Where the tail of a sewer drone's body meets the main hull, spray must be kept out. Both faces are 92 mm wide and 45 mm high from the underside, open at the top, with 3.5 mm outer bottom corners, and they come to rest 1 mm apart; a spigot 83.4 mm wide, its underside 4.3 mm above the body's, passes through the joint, and the lid's own seal lies across the top at 45 mm. The joint is opened only for repair, and 30 seals are needed a year.

The joint is flat, so a flat seal will do: a U cut from self-adhesive closed-cell foam, which stays on the hull when the tail comes off. No mould is needed for 30 a year.

The foam is 1.5 mm thick as cut and is squeezed by a third in the 1 mm gap. That closes it against printed faces without a high clamping force.

The U is 91.4 mm wide outside and 84 mm inside, which gives a sealing band 3.7 mm wide. Its outer edge stays 0.3 mm inside the shell, so it doesn't bulge far out, and its inner edge clears the spigot by 0.3 mm. Both legs end square at 45 mm, level with the rim, where the lid's seal presses on them and closes the corner.

The part in CadQuery (millimetres):

```python
"""Tail gasket. A U round the hull's spigot, whose ends meet the lid's gasket; y = 0 is the hull's underside."""

import cadquery as cq

SEAL_FREE = 1.5
GASKET_INSET = 0.3
HALF_W = 46
FLOOR = 125
RIM = 170
BILGE_R = 3.5
RIM_W = 4
TAIL_GASKET = [(HALF_W - inset, inset, max(BILGE_R - inset, 0.5)) for inset in (GASKET_INSET, RIM_W)]  # outer and inner edge: half width, height, corner

outer, inner = (
    cq.Workplane("XY", origin=(0, bottom, 0))
    .box(2 * half, RIM - FLOOR - bottom, SEAL_FREE, centered=(True, False, False))
    .faces("<Y")
    .edges("|Z")
    .fillet(r)
    for half, bottom, r in TAIL_GASKET
)
gasket = outer.cut(inner)

result = gasket
```
